This is the brow over a robot's right eye, as the viewer sees it: a white bar that tilts 25° each way to show mood. The eye is 40 mm across, its centre 40 mm below. Datum: the pivot's axis at the front face of its bearing boss, in mm.

A 4 mm steel shaft stands 9.5 out of the boss and is to be bonded in. Its last 7 have a flat, 1 deep, facing down. The boss lies in a round recess, 7.2 across. The forehead's skin is 1.6 ahead of the datum at the pivot, 4.7 ahead at 23.5 towards the nose, and 7 behind at 23.5 towards the ear.

A small servo turns it. A thumb's push of 50 N must go into the boss and not along the shaft to the drive. Twenty a year, seen close up.

The bar is seen close up and curves with the forehead, so it is sintered in white PA12 with no tooling.

It is 47 mm long and centred on the pivot, which leaves the servo little weight to lift. The height falls from 8 mm at the nose end to 3 mm at the tip, so the tilt reads clearly. The back follows the forehead about 2 mm off it, and the bar is 7.5 mm thick.

A hub 6.6 mm across runs back into the recess and ends 0.1 mm short of the boss. When someone presses the brow, the hub lands on the boss and takes the push there.

The socket is D-shaped with its flat at the bottom, so the brow can't go on upside down. It has 0.15 mm a side for epoxy, which lets the brow turn about 10° either way as it hangs on the shaft, so it must be held level, midway in that play, until the epoxy sets. The socket is blind, so nothing shows from the front. The front edges are chamfered 0.6 mm.

CAD program (CadQuery, mm):

```python
"""Right brow. The origin is the tip of its shaft."""

import math
import cadquery as cq

PLAY = 0.3  # on the diameter of the shaft's socket, for epoxy
CROWN_Y, CROWN_Z = -32, 312  # the very top
HEAD_ROWS = [
    (62, 19, -86, -74, -55, 3),
    (65, 29, -93, -69, -35, 3),
    (71, 36, -96, -64, -12, 3),
    (86, 46, -98, -57, 28, 2.9),
    (102, 56, -99, -52, 54, 2.7),
    (121, 67, -100, -47, 69, 2.4),
    (140, 76, -100, -45, 79, 2.3),
    (157, 83, -100, -44, 85, 2.2),
    (175, 84.5, -100, -44, 88, 2.2),
    (210, 85.5, -100, -44, 90, 2.3),
    (245, 84, -98, -42, 86, 2.3),
    (266, 80.5, -93, -40, 77, 2.2),
    (279, 75, -88, -38, 66, 2.2),
    *[(CROWN_Z - 19 * f * f, 59.5 * f, CROWN_Y - 46 * f, CROWN_Y - 4 * f, CROWN_Y + 78 * f, 2.2) for f in (1, 0.8, 0.6, 0.4, 0.25, 0.12, 0.05)],  # a parabolic cap
]
EYE_X = 35.5
BROW_Z, BROW_INNER, BROW_OUTER = 215, 12, 59
BROW_H, BROW_TIP_H = 8, 3
BROW_T, BROW_GAP = 7.5, 2.2
SHAFT_D = 4
SHAFT_FLAT = 3
SHAFT_FLAT_L = 7
SHAFT_TIP_Y = -104.5
BROW_SEAT_Y = -95
BROW_HUB_D = 6.6
BROW_FLOAT = 0.1


def even(rows, count):
    """Rows at even steps along the profile, on curves that never overshoot the given ones."""
    steps = [math.hypot(b[0] - a[0], b[1] - a[1]) for a, b in zip(rows, rows[1:])]
    rates = [[(v - u) / h for u, v in zip(a, b)] for a, b, h in zip(rows, rows[1:], steps)]
    slopes = [rates[0], *([2 * p * q / (p + q) if p * q > 0 else 0 for p, q in zip(a, b)] for a, b in zip(rates, rates[1:])), rates[-1]]
    out = []
    for i in range(count):
        s, k = i * sum(steps) / (count - 1), 0
        while k < len(steps) - 1 and s > steps[k]:
            s, k = s - steps[k], k + 1
        t, h = s / steps[k], steps[k]
        out.append([(1 + 2 * t) * (1 - t) ** 2 * a + t * (1 - t) ** 2 * h * p + t * t * (3 - 2 * t) * b + t * t * (t - 1) * h * q
                    for a, b, p, q in zip(rows[k], rows[k + 1], slopes[k], slopes[k + 1])])
    return out


def row_at(z):
    return (z, *min(even(HEAD_ROWS, 3000), key=lambda row: abs(row[0] - z))[1:])


def face_y(x, z):
    """Where the front of the skull lies."""
    _, half, front, widest, _, power = row_at(z)
    return widest - (widest - front) * (1 - abs(x / half) ** power) ** (1 / power)


inner, outer, low = BROW_INNER - EYE_X, BROW_OUTER - EYE_X, -BROW_H / 2
back = [(x, face_y(x + EYE_X, BROW_Z) - BROW_GAP - SHAFT_TIP_Y) for x in (inner - 0.2, 0, outer + 0.2)]
front = [(x, y - BROW_T) for x, y in back]
thrust_y = BROW_SEAT_Y - BROW_FLOAT - SHAFT_TIP_Y

outline = (
    cq.Sketch()
    .segment((inner, -low), (inner, low))
    .segment((inner, low), (outer, low))
    .segment((outer, low), (outer, low + BROW_TIP_H))
    .arc((outer, low + BROW_TIP_H), (0, -low - 0.6), (inner, -low))
    .assemble()
    .vertices("not <Y")
    .fillet(1.2)
    .reset()
)
plan = (  # it follows the forehead
    cq.Sketch()
    .arc(front[0], front[1], front[2])
    .segment(front[2], back[2])
    .arc(back[2], back[1], back[0])
    .segment(back[0], front[0])
    .assemble()
    .vertices(">Y")
    .fillet(1.5)
    .reset()
)
brow = (
    cq.Workplane("XZ")
    .placeSketch(outline)
    .extrude(20, both=True)
    .intersect(cq.Workplane("XY").placeSketch(plan).extrude(BROW_H, both=True))
)
brow = brow.faces().sort(lambda face: face.normalAt().y)[0].edges().chamfer(0.6)

# the hub bears on the forehead when the brow is pushed
hub = cq.Workplane("XZ", origin=(0, thrust_y, 0)).circle(BROW_HUB_D / 2).extrude(5)
socket_d = SHAFT_D + PLAY
brow = (
    brow.union(hub)
    .copyWorkplane(cq.Workplane("ZX", origin=(0, thrust_y, 0)))
    .cskHole(socket_d, socket_d + 2 * 0.3, 90, depth=thrust_y - SHAFT_FLAT_L + PLAY)
)

# a D for the shaft, flat down, with room for epoxy
flat_z = (SHAFT_D - PLAY) / 2 - SHAFT_FLAT
socket = (
    cq.Sketch()
    .circle(socket_d / 2)
    .push([(0, flat_z - SHAFT_D / 2)])
    .rect(2 * SHAFT_D, SHAFT_D, mode="s")
    .reset()
)

result = brow.cut(cq.Workplane("XZ").placeSketch(socket).extrude(-SHAFT_FLAT_L))
```
